A rental robot's painted shell follows its load plate in plan, 860 × 1180 mm with 100 mm corners, and this part forms the rear end and both flanks forward to a joint at y −264 (mm; y rearward from the middle, z from the floor). It reaches from z 30 to the underside of the deck at z 243, and must leave open a scanner slot, 45 mm deep, below z 205 across the rear, with its welded-in 1.5 mm roof and a separate wall from z 176 down; a bumper up to z 60 from y 403 rearward; a 12 mm lamp band at z 219 round both corners and 20 mm beyond; and a sunken stop button with 50 mm access at y 388, z 197 on each flank. It takes knocks from trolleys; 200 are built a year.

One strip round both corners leaves no seam in the band over the slot, and needs no press tool. It is 1.5 mm DC01, which rolls, welds and grinds flush well. All openings are laser cut in the flat, but in the two corners the waste of lamp openings and slot stays in on small tabs while they are rolled to 100 mm outside; without it the narrow strips would kink. It is then cut out and the stubs are ground off.

Across the rear only a 38 mm band remains, from z 205 to 243. The slot's edge runs out within the corners, 33° round from the flanks; from there on the lamp opening leaves only two strips of the band, too weak alone for a trolley's knock. The slot's roof, welded in behind the lower edge, stiffens the lower one. The upper one has nothing behind it, so as drawn the part misses the need for knocks there: in each corner a 20 mm wide curved strip of the same sheet must be welded in flat behind the upper edge, flush under the deck. The lamp opening is 12.4 mm high, 0.2 mm clear above and below, and leaves about 8 mm of steel under it and 18 mm over it.

The lower edge is cut away to z 62 behind y 403, 2 mm above the bumper. The 50 mm button holes line up across the two flanks.

The model, in CadQuery:

```python
"""Rear wrap."""

from math import asin, cos, sin
import cadquery as cq

WIDTH, LENGTH, CORNER = 860, 1180, 100  # plate and shell in plan
CLEARANCE = 30
SIDE_X, END_Y = WIDTH / 2, LENGTH / 2
CORNER_X, CORNER_Y = SIDE_X - CORNER, END_Y - CORNER
SKIN, DECK_Z, DECK_T = 1.5, 245, 2
SEAM_Y = -264  # the two wraps are butt welded here and ground flush
REAR_SLOT = (176, 205, 45)
APRON_Z = 62  # the lower edge of the wall over the bumpers
LIGHT_Z = 219
LIGHT_H = 12
LIGHT_RUN = 20
STOP_Y = 388
STOP_Z = 197
STOP_HOLE = 50
BUMPER_W = 892
BUMPER_NOTCH = 403


def band():
    """The wall of the rear in plan, as far as the seam."""
    return (
        cq.Workplane("XY", origin=(0, 0, CLEARANCE))
        .moveTo(SIDE_X, SEAM_Y)
        .lineTo(SIDE_X, CORNER_Y)
        .tangentArcPoint((CORNER_X, END_Y), relative=False)
        .lineTo(-CORNER_X, END_Y)
        .tangentArcPoint((-SIDE_X, CORNER_Y), relative=False)
        .lineTo(-SIDE_X, SEAM_Y)
        .lineTo(-SIDE_X + SKIN, SEAM_Y)
        .lineTo(-SIDE_X + SKIN, CORNER_Y)
        .tangentArcPoint((-CORNER_X, END_Y - SKIN), relative=False)
        .lineTo(CORNER_X, END_Y - SKIN)
        .tangentArcPoint((SIDE_X - SKIN, CORNER_Y), relative=False)
        .lineTo(SIDE_X - SKIN, SEAM_Y)
        .close()
    )


def sweep_of(slot):
    """A lidar slot in plan: it runs out in both corners."""
    run_out = asin((CORNER - slot[2]) / CORNER)
    u, v = CORNER_X + 2 * CORNER * cos(run_out), CORNER_Y + 2 * CORNER * sin(run_out)
    return (
        cq.Workplane("XY")
        .polyline([(CORNER_X, CORNER_Y), (u, v), (u, LENGTH), (-u, LENGTH), (-u, v), (-CORNER_X, CORNER_Y)])
        .close()
    )


bumper = cq.Workplane("XY", origin=(0, END_Y, CLEARANCE)).box(
    BUMPER_W, 2 * (END_Y - BUMPER_NOTCH), 2 * (APRON_Z - CLEARANCE)
)
lights = (
    cq.Workplane("XY", origin=(0, END_Y, LIGHT_Z))
    .pushPoints([(SIDE_X, 0), (-SIDE_X, 0)])
    .box(2 * (CORNER + LIGHT_RUN), 2 * (CORNER + LIGHT_RUN), LIGHT_H + 0.4)
)
stops = cq.Workplane("YZ").center(STOP_Y, STOP_Z).circle(STOP_HOLE / 2).extrude(WIDTH, both=True)  # through both flanks

result = (
    band()
    .extrude(DECK_Z - DECK_T - CLEARANCE)
    .cut(sweep_of(REAR_SLOT).extrude(REAR_SLOT[1]))
    .cut(bumper)
    .cut(lights)
    .cut(stops)
)
```
